The two ends of a printer's lift belt meet on its carriage, and this plate presses them into a grooved block. The belt is HTD 5M, 15 mm wide, with a back 1.6 mm thick that stands proud of the block once its teeth lie in the grooves. There are sixteen grooves at 5 mm pitch, eight for each end, in a face 29 mm wide, and the block has six M3 threads in two rows 22 mm apart, at 7.5, 37.5 and 67.5 mm from its upper end. The belt pulls with up to 600 N, and the teeth must not climb out. In front of the block's face 13 mm is free, screw heads included; 300 plates are used a year.

The grooves take the pull, 600 / 8 = 75 N a tooth, and this plate only has to stop the teeth from climbing. So it has a channel 15.5 mm wide and 1.4 mm deep for a back of 1.6 mm. When the plate meets the block, it squeezes the belt by 0.2 mm, whoever tightens the screws.

It is 29 x 85 mm, the block's width and just longer than the row of sixteen teeth. At 8 mm thick, 6.6 mm stays over the channel to bridge the 30 mm between screws. With the 3 mm heads of the M3 cap screws it comes to 11 mm of the 13 mm allowed. The holes lie 11 mm from the middle, outside the belt.

The squeeze depends on the channel's depth, so the plate is milled, from 6061, and anodised.

CAD program (CadQuery, mm):

```python
"""Clamp plate, drawn at its place in the printer with z up: its upper end, flush with the block's, is at z = 175, the block's face at y = -18.5 and the belt's middle at x = -113.5."""

import cadquery as cq

BOTH = (-1, 1)
CLEARANCE = {3: 3.4, 4: 4.5, 5: 5.5, 6: 6.6, 8: 9}
MODULE = 40
BACKING = 1.6
BELT_PITCH = 5
BELT_SQUEEZE = 0.2
CHANNEL = BACKING - BELT_SQUEEZE  # the channel's depth, which so presses the teeth into their grooves
PULLEY_TIP = 18.5
PULLEY_W = 19
SHIM_T = 1
MAST_X = -75
MAST_LEFT = MAST_X - MODULE / 2
SIDE_PLATE_T = 8
LIFT_BELT_X = MAST_LEFT - SIDE_PLATE_T - SHIM_T - PULLEY_W / 2
CLAMP_W = 29
CLAMP_Z = (2, 175)
CLAMP_PLATE_L = 85
CLAMP_PLATE_T = 8
CLAMP_FACE, CLAMP_SCREW_Z = -PULLEY_TIP, [CLAMP_Z[1] - BELT_PITCH * k for k in (1.5, 7.5, 13.5)]

plate = cq.Workplane("XZ", origin=(LIFT_BELT_X, CLAMP_FACE, CLAMP_Z[1] - CLAMP_PLATE_L)).box(
    CLAMP_W, CLAMP_PLATE_L, CLAMP_PLATE_T, centered=(True, False, False)
)
channel = cq.Workplane("XY", origin=(LIFT_BELT_X, CLAMP_FACE, CLAMP_Z[0])).box(
    2 * 7.75, 2 * CHANNEL, CLAMP_Z[1] - CLAMP_Z[0], centered=(True, True, False)
)
screw_holes = (
    cq.Workplane("XZ", origin=(LIFT_BELT_X, CLAMP_FACE, 0))
    .pushPoints([(s * 11, z) for s in BOTH for z in CLAMP_SCREW_Z])
    .circle(CLEARANCE[3] / 2)
    .extrude(CLAMP_PLATE_T)
)

result = plate.cut(channel).cut(screw_holes)
```
